This part turns with the shaft of an 18,000 rpm router spindle, where it passes the clamp of a shaft nut on to the front bearing's inner ring and is the last barrier against fine wood dust before that bearing. Measured forward from the bearing's front face, the nut's clamping face, 49 mm across, stands at 3.5 mm, and a fixed steel cover surrounds the place with a 62 mm bore that ends in an inward step at 4 mm. The journal is 40.002 mm in diameter, everything on the bearing's face beyond 49.4 mm diameter stands still, and cutting adds up to 300 N of thrust toward the bearing; the yearly need is 3,000.

A rubbing seal is ruled out: at the 62 mm bore it would slide at 58 m/s. The ring seals by a narrow gap instead. Its rim is 61.4 mm in diameter, which leaves 0.3 mm all round to the cover, and its front stays 0.5 mm short of the cover's step.

Toward the bearing, the last 0.5 mm of length is reduced to 48 mm diameter. This land touches only the turning inner ring and holds the wide rim off the fixed parts of the bearing.

The ring is 3.5 mm long and lies in the clamping path, so any wedge in it would tilt the inner ring and make the shaft run out. Both faces are therefore ground parallel. The bore of 40.04 mm slides over the journal and leaves the locating to the faces.

C45 turned from tube is strong enough, as spin stress stays near 7,850 × 58² = 26 MPa. Blackening gives some protection against rust.

CAD program (CadQuery, mm):

```python
"""Front seal ring.

Z = 0 is the face under the nut; Z runs toward the bearing, whose front face is at Z = 3.5.
"""

import cadquery as cq

FRONT_ID = 40
INNER_ABUT = 48
OUTER_ABUT = 62
SEAL_L = 3.5
SEAL_GAP = 0.3
END_GAP = 0.5
SLIP = 0.02

result = (
    cq.Workplane("XY")
    .circle(OUTER_ABUT / 2 - SEAL_GAP)
    .extrude(SEAL_L - END_GAP)
    .faces(">Z")
    .workplane()
    .circle(INNER_ABUT / 2)
    .extrude(END_GAP)
    .faces(">Z")
    .workplane()
    .hole(FRONT_ID + 2 * SLIP)
)
```
